On our delivery robot the rear castors hang from the suspension arms, but outboard of them. I need the piece that joins the two.

The arm is 40 mm wide with a flat top. Measure from its rear end face and centreline. It has M6 threads 9 mm each side of centre, 11 and 73 mm ahead of the end. The castor's swivel is 75 mm behind the end and 40 mm outboard. Its top plate lies level with the arm's top, with four M8 holes, 61.5 mm across by 51.5 mm along. The wheel trails 30 mm and swivels freely.

The piece goes in from above, behind a flange that ends 85 mm ahead of the arm's end. A lug stands 27 mm outboard of the centreline and reaches back to 33 mm ahead of the end.

Static load is 280 N; double it for sills. There is one on each side of the robot, 100 in a year.

Arm and castor meet the same plane, so a flat plate does the job and no bend is needed. It is laser-cut from 8 mm S235 and zinc plated. Being flat, the left one turned over is the right one.

The plate stays as narrow as the arm until 25 mm ahead of its end, which clears the lug by 8 mm. Then it flares out to the castor's holes, with its edges at least 13 mm from their centres.

The castor pushes it up off the arm, so the weak section is the rear pair of M6 screws. With the wheel trailing, the lever is 75 + 30 + 11 = 116 mm. About 41 mm of width is left between the holes and edges, a section modulus of 442 mm³. So 560 N x 116 / 442 = 147 MPa, against a yield of 235.

The part in FreeCAD (millimetres):

```python
"""Castor foot. Carries the rear castor outboard of the suspension arm; the right one is turned over.

The origin is on the arm's centreline, 245 mm ahead of its rear end, and at half the plate's thickness. For the left one x points outboard, y to the rear and z up.
"""

import FreeCAD as App
import Part
from FreeCAD import Vector

ROCKER_X = 170
PIVOT_Y = 190
CARRIER_W = 40
CARRIER_Y = (-75, 245)
FOOT_T, FOOT_Y, FOOT_HOLES, FOOT_EDGE = 8, 203, (18, 62), 13
LUG_EDGE = 22
CASTOR_X = 210
CASTOR_Y = 320
CASTOR_HOLES = (61.5, 51.5)
FLANGE = 30
CROSS_Y = 130
CLEAR = {3: 3.4, 4: 4.5, 5: 5.5, 6: 6.6, 8: 9}  # ISO 273, medium
SIDES = (1, -1)


def grid(pitch, about=(0, 0)):
    """The corners of a hole pattern."""
    return [(about[0] + i * pitch[0] / 2, about[1] + j * pitch[1] / 2) for i in SIDES[:1 + bool(pitch[0])] for j in SIDES[:1 + bool(pitch[1])]]


FOOT_SCREWS = grid(FOOT_HOLES, (0, FOOT_Y))


def discs(points, d):
    return [Part.makeCylinder(d / 2, FOOT_T + 2, Vector(x, y, -FOOT_T / 2 - 1)) for x, y in points]


holes = grid(CASTOR_HOLES, (CASTOR_X - ROCKER_X, CASTOR_Y))
(outer, back), (inner, front), w = holes[0], holes[-1], CARRIER_W / 2
start, flare = CROSS_Y + FLANGE + 1, PIVOT_Y + LUG_EDGE + 8
plan = [(-w, start), (w, start), (w, flare), (outer + FOOT_EDGE, front - FOOT_EDGE), (outer + FOOT_EDGE, back + FOOT_EDGE), (inner - FOOT_EDGE, back + FOOT_EDGE), (-w, CARRIER_Y[1])]
outline = Part.makePolygon([Vector(x, y, -FOOT_T / 2) for x, y in plan + plan[:1]])
foot = Part.Face(outline).extrude(Vector(0, 0, FOOT_T))
corners = [e for e in foot.Edges if abs(e.Vertexes[0].Z - e.Vertexes[-1].Z) > FOOT_T / 2]
foot = foot.makeFillet(8, corners)
for hole in discs(holes, CLEAR[8]) + discs(FOOT_SCREWS, CLEAR[6]):
    foot = foot.cut(hole)

result = foot
Part.show(result)
```
